A robot's camera mast is a square aluminium tube, 35 mm across with 4 mm corner radii, that rises 450 mm out of a fixed column at 25 mm/s. This part guides it at the column's top. The column is 56 mm square outside, and its bore is 40 mm square with corners cut by 3 mm. Measured down from the column's top, the tube always reaches at least 224 mm inside. Fully raised, it holds a 3 kg camera head 0.64 m above the column, which a bump can push sideways with 90 N. The guide must run without oil in rain and dust, and a flat rubber wiper is to be bonded on top of it. We build 12 masts a year.

A dry guide for an aluminium tube calls for a plastic, and nylon slides well without oil. The shape is a long square sleeve with a wall of only 2.1 mm and a flange. At 12 a year I print it in PA12 powder, which needs no mould and no supports in the long bore.

Length keeps the head steady. The sleeve goes 150 mm down, within the 224 mm that the tube always fills. With 0.3 mm of play a side, the tube can lean 0.6 mm in 150, about 2.6 mm at the head. The 90 N push becomes about 470 N at the sleeve's upper end, spread over a 35 mm face.

Outside it is 39.8 mm square, which leaves 0.1 mm a side for glue. A printed width can stray by 0.3 mm, enough to jam in the 40 mm bore, so sand each sleeve's outside until it slides into its own column before you glue it. The flange, 54 mm square and 4 mm thick, rests on the column and gives the wiper a flat seat.

The part in CadQuery (millimetres):

```python
"""Mast sleeve."""

import cadquery as cq

MAST_OUTER = 56
MAST_INNER = 35
MAST_BORE = 40
SLEEVE_FLANGE = 4


def clipped_square(size, clip, height):
    return cq.Workplane("XY").rect(size, size).extrude(height).edges("|Z").chamfer(clip)


bore = (
    cq.Workplane("XY")
    .rect(MAST_INNER + 0.6, MAST_INNER + 0.6)
    .extrude(150, both=True)
    .edges("|Z")
    .fillet(4)
)

sleeve = (
    clipped_square(MAST_OUTER - 2, 2, SLEEVE_FLANGE)
    .union(clipped_square(MAST_BORE - 0.2, 3, -150))
    .cut(bore)
)

result = sleeve
```
